- Feeds compressed air and liquid accelerator into a concrete nozzle, from a ring chamber around its body.
- Datum: the ring's rear end, with heights measured forward. The front end meets a shoulder at 69.
- The body's lands are 100 in diameter. O-rings of 3.5 section sit at 8 and 50, in grooves with a 94.4 floor.
- The body's chamber groove runs from 14 to 44, with its feed holes at 29.
- A free groove at 60, 6.4 wide, floor 94.4, can take a fastening.
- Two opposite hose nipples, R 3/4, with 13 mm of thread.
- 7 bar air, 12 bar accelerator, caustic; cleaned every shift. 40 a year.

Accelerator attacks paint and plating, and the ring is handled every shift, so it is turned from 304 stainless.

The bore is 100.2. That slides over the 100 mm lands and leaves the O-rings a gap of 2.9, a squeeze of 17%. A 1 mm lead-in at each end keeps the edges from cutting them. The cross holes need the same care: whenever the ring slides, both inlets pass over the rear O-ring and the screw's hole passes over both, and the rubber swells 0.6 mm into each hole, where a plain one would meet it with a sharp thread edge. All three holes therefore have a 45 degree chamfer at the bore, 1 mm deep, rounded and polished. Because the bore is round, the inlets' chamfers widen from 1 mm at front and rear to 4 mm at the sides. The nipples end 1.9 short of the bore, so they lose no thread. The outside is 130, not for strength, since 12 bar asks almost nothing, but for thread: the wall is 14.9 thick and takes all 13 mm of each nipple. Both inlets lie at 29, in line with the body's feed holes.

Both seals have the same diameter, so pressure does not push the ring along. One M6 screw into the groove at 60 is therefore enough to hold it. With the hose uncoupled and that screw out, the ring slides back and bares the chamber.

The model, in FreeCAD:

```python
"""Injection ring."""

import FreeCAD as App
import Part
from FreeCAD import Vector

UP = Vector(0, 0, 1)
RIGHT = Vector(1, 0, 0)
FORE = Vector(0, 1, 0)
AFT = Vector(0, -1, 0)
ORIGIN = Vector(0, 0, 0)

LEAD_IN = 1
RING_ENDS = (-84, -15)
RING_BORE = 100.2
RING_OUTSIDE = 130
INLET_Z = -55
INLET_THREAD = (26.44, 1.814)
RING_SCREW_SIZE, RING_SCREW_LENGTH = 6, 18  # thread, shank
RING_SCREW_AT = Vector(RING_OUTSIDE / 2 + 0.2, 0, -24)  # its tip bears in a groove of the body


def turned(*profile):
    """A body of revolution through corners (diameter, height)."""
    points = [Vector(d / 2, 0, z) for d, z in profile]
    face = Part.Face(Part.makePolygon(points + points[:1]))
    return face.revolve(ORIGIN, UP, 360)


def sleeve(bore, d, length):
    """A turned ring with a lead-in at each edge."""
    c = LEAD_IN
    return turned((bore + 2 * c, 0), (d - 2 * c, 0), (d, c), (d, length - c), (d - 2 * c, length), (bore + 2 * c, length), (bore, length - c), (bore, c))


part = sleeve(RING_BORE, RING_OUTSIDE, RING_ENDS[1] - RING_ENDS[0])  # with its screw out it slides back, and bares the chamber for cleaning

inlet_start = Vector(0, -RING_OUTSIDE / 2 - 1, INLET_Z - RING_ENDS[0])
part = part.cut(Part.makeCylinder(INLET_THREAD[0] / 2, RING_OUTSIDE + 2, inlet_start, FORE))

screw_start = RING_SCREW_AT - UP * RING_ENDS[0]
part = part.cut(Part.makeCylinder(RING_SCREW_SIZE / 2, RING_SCREW_LENGTH + RING_SCREW_SIZE, screw_start, -RIGHT))

for way, d, z in ((FORE, INLET_THREAD[0], INLET_Z), (AFT, INLET_THREAD[0], INLET_Z), (RIGHT, RING_SCREW_SIZE, RING_SCREW_AT.z)):
    foot, tip = RING_BORE / 2 - 10, (RING_BORE + d) / 2 + LEAD_IN  # of a cone, from the ring's axis
    base = UP * (z - RING_ENDS[0]) + way * foot
    part = part.cut(Part.makeCone(tip - foot, 0, tip - foot, base, way))  # chamfer at the bore, rounded and polished: the O-rings slide over it

result = part
Part.show(result)
```
